This leg is the visible left front limb of a walking toy puppy. A driven carrier inside the body swings it 12° each way. Distances run outward from the puppy's middle plane and down from the leg's pivot, in mm.

- Carrier end: round, 8 across with two upright flats 6 apart, from 30.5 to 41.1 out. A 2.3 × 10 screw enters its end from outside.
- The sole should lie flat when the carrier stands 6° back, and reach the floor 54 below the pivot.
- A round cap, 14.4 across, hides the screw. It snaps in with two arms 4 wide that hook at 37 out, and must stay under a 90 N pull.
- The body's flank stands 28 out beside the thigh.
- A child may press up under the paw with 55 N.
- 200,000 a year, from tools without side slides.

I leave the leg open toward the body, where nobody sees inside, and draw the mould sideways. A 1.3 mm ABS wall then gives a full, rounded limb at little mass.

The socket copies the carrier's flats with 0.15 mm of play, so the leg cannot turn on it. It is set 6° round, which puts the sole flat during the push. A 1.3 mm floor between carrier and screw head clamps the leg.

Outside that floor is a 14.6 mm bore for the cap. Two windows in the floor pass its arms, which hook behind a ring inside the leg. There is a small notch beside the bore.

Two cross ribs, 1 mm thick, tie the open walls together, and a spine runs down to a gusset on the sole for the load under the paw. Beside the thigh the rim steps back to 28.7 mm, 0.7 mm clear of the flank.

The model, in CadQuery:

```python
"""Left front leg."""

import math
import cadquery as cq

WALL, RIB = 1.3, 1.2
DRAFT = 0.6
CORNER, ROOT = WALL / 2, 0.4  # radii inside the walls' corners and at the ribs' roots
LEAN = math.tan(math.radians(1))  # draft of the sculpted skins
OVERRUN = math.radians(108)  # from a skin's crest to its untrimmed edge
CLEAR = 2.6
LEG_RIM, THIGH_RIM = 27, 28.7
FRONT_SET = 6  # a front leg sits so many degrees forward on its carrier, and its sole lies flat as it pushes back
FRONT_LEG = ((-53.8, -2, 7, 9, 2.4), (-53.8, -1.6, 12.4, 17.5, 2.4), (-50.5, -0.8, 15, 21, 2.4), (-44.5, 0.6, 15, 21, 2.3), (-36, 1.8, 13, 19, 2.3), (-26, 1.7, 13, 18, 2.3),
             (-16, 1.7, 16, 18, 2.2), (-5, 1.5, 19, 19.7, 2.2), (5, 0.5, 19, 19.7, 2.2), (14, 0.6, 15, 16, 2.2), (20, -1, 7, 8, 2.3))
FRONT_TOES = tuple((2.2, (x, y + 2, -44.5, 2, 0), (x, y, -48.5, 2.2, -0.7), (x, y + 1, -51.5, 2.2, -0.5)) for x, y in ((38, -12.4), (45, -7)))
STEP, RIBS, NOTCH_SIDE = -22, (-37, -17), 1  # step in the rim, ribs, side of the cap's notch
LEG_RIB_ROOT = 0.5  # radius at the cross ribs
CAP_D = 14.6
CAP_FLOOR = 42.4
CAP_GRIP = 1.8
CAP_ARM = 4
CAP_HOOK = 37
KEY_D, KEY_FLATS, KEY_ROOT, KEY_END = 8, 6, 30.5, CAP_FLOOR - WALL


def steered(rows, t):
    """The row at t (0 to 1) on the smooth curve that the rows steer. The first and the last row only lead in and out."""
    spans = len(rows) - 3
    k = min(int(t * spans), spans - 1)
    u = t * spans - k
    a, b, c, d = (1 - u) ** 3, 3 * u**3 - 6 * u * u + 4, -3 * u**3 + 3 * u * u + 3 * u + 1, u**3
    return [(a * p + b * q + c * r + d * s) / 6 for p, q, r, s in zip(*rows[k:k + 4])]


def spot(rows, t, angle):
    """The point (across, along, height) of a form, t along its rows and at an angle from its crest. Both ends close round, and all sides lean in by the draft."""
    tip = lambda row, k: (row[0], row[1], k * row[2], k * row[3], row[4])
    along, middle, half, height, n = steered((tip(rows[0], -1), tip(rows[0], 0), *rows, tip(rows[-1], 0), tip(rows[-1], -1)), t)
    full = (abs(math.sin(angle)) ** n + abs(math.cos(angle)) ** n) ** (-1 / n)
    across, up = half * full * math.sin(angle), height * full * math.cos(angle)
    centre, reach = (rows[-1][0] + rows[0][0]) / 2, (rows[-1][0] - rows[0][0]) / 2
    return middle + across * (1 - LEAN * up / max(r[2] for r in rows)), along - (along - centre) * LEAN * up / reach, up


def relief(strokes):
    """How far strokes raise a skin at a point. A stroke is the width of its soft edge, and its stations (x, y, z, half width, height)."""
    lead = lambda a, b: tuple(2 * p - q for p, q in zip(a, b))
    dabs = [(edge, marks, [steered((lead(*marks[:2]), *marks, lead(*marks[:-3:-1])), k / (12 * len(marks))) for k in range(12 * len(marks) + 1)]) for edge, *marks in strokes]

    def rise(point, normal):
        up, down = 0, 0
        for edge, marks, path in dabs:
            if any(math.dist(point, m[:3]) < m[3] + 5 for m in marks):
                for x, y, z, half, height in path:
                    dx, dy, dz = x - point[0], y - point[1], z - point[2]
                    aside = dx * dx + dy * dy + dz * dz - (dx * normal[0] + dy * normal[1] + dz * normal[2]) ** 2
                    if aside < half * half:
                        q = min((half - math.sqrt(abs(aside))) / edge, 1)
                        up, down = max(up, height * q * q * (3 - 2 * q)), min(down, height * q * q * (3 - 2 * q))
        return up + down

    return rise


def skin(rows, inset=0.0, strokes=(), fine=(48, 48)):
    """One smooth face lofted over a form, inset from it and with its relief. It runs on past the parting plane."""
    rise, grid, ribs = relief(strokes), [], []
    for i in range(fine[0]):
        grid.append([])
        for j in range(fine[1]):
            u, v = 2 * i / (fine[0] - 1) - 1, 2 * j / (fine[1] - 1) - 1
            out = math.hypot(u, v)
            side, crest = math.sin(out * OVERRUN) / out, math.cos(out * OVERRUN)
            across, along, up = spot(rows, 0.5 + math.asin(v * side) / math.pi, math.atan2(u * side, crest))
            grid[i].append(cq.Vector(LEG_RIM + up, across, along))
    for i, row in enumerate(grid):
        points = []
        for j, point in enumerate(row):
            a = grid[min(i + 1, fine[0] - 1)][j] - grid[max(i - 1, 0)][j]
            b = row[min(j + 1, fine[1] - 1)] - row[max(j - 1, 0)]
            normal = a.cross(b).normalized()
            points.append(point + normal * (rise(point.toTuple(), normal.toTuple()) - inset))
        ribs.append(cq.Wire.assembleEdges([cq.Edge.makeSpline(points, parameters=list(range(fine[1])))]))
    return cq.Solid.makeLoft(ribs).Faces()[0]


def dome(rows, inset=0.0, strokes=(), fine=(48, 48), past=0.0):
    """The solid between a form's skin and its parting plane, or a plane that lies past it."""
    stock = cq.Solid.makeBox(100, 500, 500, cq.Vector(LEG_RIM - past, -250, -250))
    parts = stock.split(skin(rows, inset, strokes, fine)).Solids()
    return cq.Workplane(obj=min(parts, key=lambda s: s.Volume()))


def peg(d, tip, root, draft=DRAFT):
    """A round boss or core pin on the hip's axis, d across at its tip, that grows by the draft toward its root."""
    length = abs(root - tip)
    grow = length * math.tan(math.radians(draft))
    return cq.Workplane(obj=cq.Solid.makeCone(d / 2, d / 2 + grow, length, cq.Vector(tip, 0, 0), cq.Vector(root - tip, 0, 0)))


def bore(d, a, b):
    return cq.Workplane("YZ", origin=(a, 0, 0)).circle(d / 2).extrude(b - a)


def block(tip, root, y, z):
    """A rib or pocket over two spans, that grows by the draft from its tip toward its root."""
    width, height = y[1] - y[0], z[1] - z[0]
    grow = abs(root - tip) * math.tan(math.radians(DRAFT))
    return (
        cq.Workplane("YZ", origin=(tip, sum(y) / 2, sum(z) / 2))
        .rect(width, height)
        .workplane(offset=root - tip)
        .rect(width + 2 * grow, height + 2 * grow)
        .loft(ruled=True)
    )


def about(middle, size):
    return middle - size / 2, middle + size / 2


def stand(room, tool, radius=ROOT):
    """Stands ribs, bosses or walls in a shell's room, and rounds their roots."""
    known = cq.Compound.makeCompound(room.edges().vals() + tool.edges().vals())
    is_root = lambda edge: known.distance(cq.Vertex.makeVertex(*edge.positionAt(0.5).toTuple())) > 1e-3
    return room.cut(tool).edges().filter(is_root).fillet(radius)


def key(play, root):
    """The double-D end of a carrier, or its socket in a leg."""
    return peg(KEY_D + play, KEY_END, root).intersect(block(KEY_END, root, about(0, KEY_FLATS + play), (-5, 5)))


def thigh_cut(step):
    """The rim stands back from the body's flank above a ramp."""
    return (
        cq.Workplane("XZ")
        .polyline([(THIGH_RIM - 3, step - 7), (THIGH_RIM, step), (THIGH_RIM, 80), (20, 80), (20, step - 7)])
        .close()
        .extrude(80, both=True)
    )


def leg():
    """A left leg about its hip, open toward the body."""
    sole, foot = FRONT_LEG[0][0], FRONT_LEG[0][1] + 4
    room = dome(FRONT_LEG, WALL, FRONT_TOES, (48, 90), past=0.6)
    # The ring behind which the cap snaps, and the key's boss
    room = stand(room, peg(CAP_D + 2 * RIB, CAP_HOOK, 55, 1.5).cut(peg(CAP_D, KEY_END, CAP_HOOK - 1)), CORNER)
    room = stand(room, peg(KEY_D + 2.6, KEY_ROOT + 0.5, KEY_END + 1, 1))
    for z in RIBS:
        _, middle, half, height, _ = min(FRONT_LEG, key=lambda row: abs(row[0] - z))
        hollow = cq.Workplane("XY", origin=(LEG_RIM, middle, z)).ellipse(height - 6, half - 3).extrude(2, both=True)
        rim = THIGH_RIM + 0.6 if z > STEP - 5 else LEG_RIM + 0.8
        room = stand(room, block(rim, 55, (-30, 30), about(z, 1)).cut(hollow), LEG_RIB_ROOT)
    # A spine down the leg ends in a gusset on the sole
    spine = (
        cq.Workplane("XZ")
        .polyline([(29, sole - 1), (55, sole - 1), (55, -7), (42.5, -7), (42, RIBS[1]), (42, sole + 9), (29, sole + 1)])
        .close()
        .extrude(20, both=True)
    )
    room = stand(room, spine.intersect(block(28, 56, about(foot, 1), (sole - 2, RIBS[1]))))

    windows = (
        bore(CAP_D, KEY_END, CAP_FLOOR)
        .intersect(cq.Workplane("YZ", origin=(KEY_END, 0, 0)).rect(CAP_ARM + 0.6, CAP_D + 1).extrude(CAP_FLOOR - KEY_END))
        .cut(bore(CAP_D - 3.2, KEY_END, CAP_FLOOR))
    )
    notch = cq.Solid.makeCone(0.5, 2.2, 3, cq.Vector(CAP_FLOOR + 2.2, NOTCH_SIDE * CAP_D / 2, -1), cq.Vector(1, 0, 0))
    return (
        dome(FRONT_LEG, 0, FRONT_TOES, (84, 130))
        .cut(room)
        .cut(thigh_cut(STEP))
        .cut(key(0.15, KEY_ROOT).rotate((0, 0, 0), (1, 0, 0), FRONT_SET))
        .cut(bore(CLEAR, KEY_END, 50))
        .cut(bore(CAP_D, CAP_FLOOR, CAP_FLOOR + CAP_GRIP))
        .cut(peg(CAP_D, CAP_FLOOR + CAP_GRIP, 50, 3))
        .cut(windows)
        .cut(notch)
    )


result = leg()
```
